- Carries a strip brush under a pool robot. The owner replaces it by hand, without tools.
- Datum: the underside of a 2.4 mm plate, midway between its two slots.
- Slots: 8.4 mm along travel and 3.6 mm across, centred 51.6 mm to each side. Above the plate, 4.2 mm is free over each slot and for 1.4 mm beyond its outer edge.
- Brush strip: back 4.4 x 4.4 x 92 mm, its top 2.4 mm below the datum. The bristles reach the pool floor, 14.6 mm below the datum.
- Room: 7 mm ahead of and behind the centre line; stay 5 mm off the floor.
- Load: brush drag, at most the robot's thrust of 2.1 N.
- Wet, chlorinated, 5 to 35 °C; 30,000 a year.

Tool-free change points to snap legs, so holder and legs are one ABS moulding.

The body is 9.4 mm wide and 8 mm high, which leaves 6.6 mm to the floor. Its channel is 4.6 mm wide and 5.6 mm deep, with a 2.4 mm roof. The strip is bonded in.

The legs need length to bend, but only 4.2 mm is free above the plate. They therefore start from a 2 mm foot at the body's lower edge and rise beside its ends. That gives 8.5 mm of free length up to the barb. Each leg is about 1.65 mm thick, and its barb hooks 0.6 mm over the slot's edge. The strain is 1.5 x 1.65 x 0.6/8.5² = 2%, which ABS takes for occasional changes.

Sloping tips lead the legs in. They end 3.5 mm above the plate, and 0.1 mm of play under the barbs lets them click home.

CAD program (CadQuery, mm):

```python
"""Brush holder. A channel with a snap leg at each end; z = 0 is its lower edge."""

import cadquery as cq

LEAST_DRAFT = 0.7
SHUT_DRAFT = 3  # where the halves of a mould shut on each other
BRUSH_L = 96
BRUSH_H = 8
KEEPER_T = 2.4

STRIP_W = 4.4
LEG_W = 8.6

high, end = BRUSH_H, BRUSH_L / 2
catch = high + KEEPER_T + 0.1

body = (
    cq.Workplane("XY")
    .placeSketch(cq.Sketch().rect(9.4, BRUSH_L + 1).vertices().fillet(1))
    .extrude(high, taper=1)
)

leg = (
    cq.Workplane("YZ")
    .polyline([
        (end - 1, 0), (end + 5.05, 0), (end + 5.2, catch), (end + 6, catch), (end + 6, catch + 0.6),
        (end + 4.6, catch + 3.4), (end + 3.7, catch + 3.4), (end + 3.4, 2), (end - 1, 2),
    ])
    .close()
    .extrude(5, both=True)
    .intersect(cq.Workplane("XY").rect(LEG_W, 200).extrude(20, taper=SHUT_DRAFT))
)

channel = cq.Workplane("XY").rect(STRIP_W + 0.2, BRUSH_L - 3.8).extrude(high - 2.4, taper=LEAST_DRAFT)

result = body.union(leg).union(leg.mirror("XZ")).cut(channel)
```
